Operators watch a machine at work through its hinged doors, so each door frame needs a see-through filling that keeps hands and splashes out. Behind the doors works a six-axis arm, which carries up to 7 kg and can reach them, so a blow must not shatter the filling. The aluminium frame has a slot all round, 5.6 mm wide and 8 deep, measuring 340 x 587 mm from floor to floor, and is closed round the filling on the bench. The doors hang on small hinges and should stay light. Expect damp, slightly acid air and temperature swings of 30 K; 420 are needed a year.

I choose tinted polycarbonate sheet, 5 mm thick. It bends under a blow from the arm, where acrylic is brittle and can break into sharp pieces in front of the operator. It weighs 1.2 kg where glass of that size would weigh about 2.5. The pane is milled to size, as a laser chars the edge of polycarbonate; the slot hides that edge, so it needs no polishing.

Polycarbonate grows about three times as much as the aluminium round it. Over 585 mm and 30 K the difference is 0.042 x 0.585 x 30 = 0.7 mm. I therefore cut the pane to 338 x 585, which leaves 1 mm at every edge, and it still sits 7 mm deep in the slot.

The slot is 0.6 mm wider than the sheet. That gap takes a bed of silicone, which stops rattling and seals out splashes but lets the pane move. It is a neutral-curing one made for polycarbonate, as some others craze the sheet. There are no screw holes, where polycarbonate under stress tends to crack. The corners are rounded to 1 mm.

The model, in CadQuery:

```python
"""Door pane, milled from tinted polycarbonate sheet."""

import cadquery as cq

WAIST_TOP = 1080
LINTEL = 1715
VISOR_T = 5
LEAF_W = 384
LEAF_H = LINTEL - WAIST_TOP - 4
STILE = 30
GLAZING = 8
PANE_ROOM = 1

half_w, half_h = LEAF_W / 2 - STILE + GLAZING - PANE_ROOM, LEAF_H / 2 - STILE + GLAZING - PANE_ROOM
pane = (
    cq.Workplane("XY")
    .box(2 * half_w, VISOR_T, 2 * half_h, centered=(True, False, True))
    .edges("|Y")
    .fillet(1)
)

result = pane
```
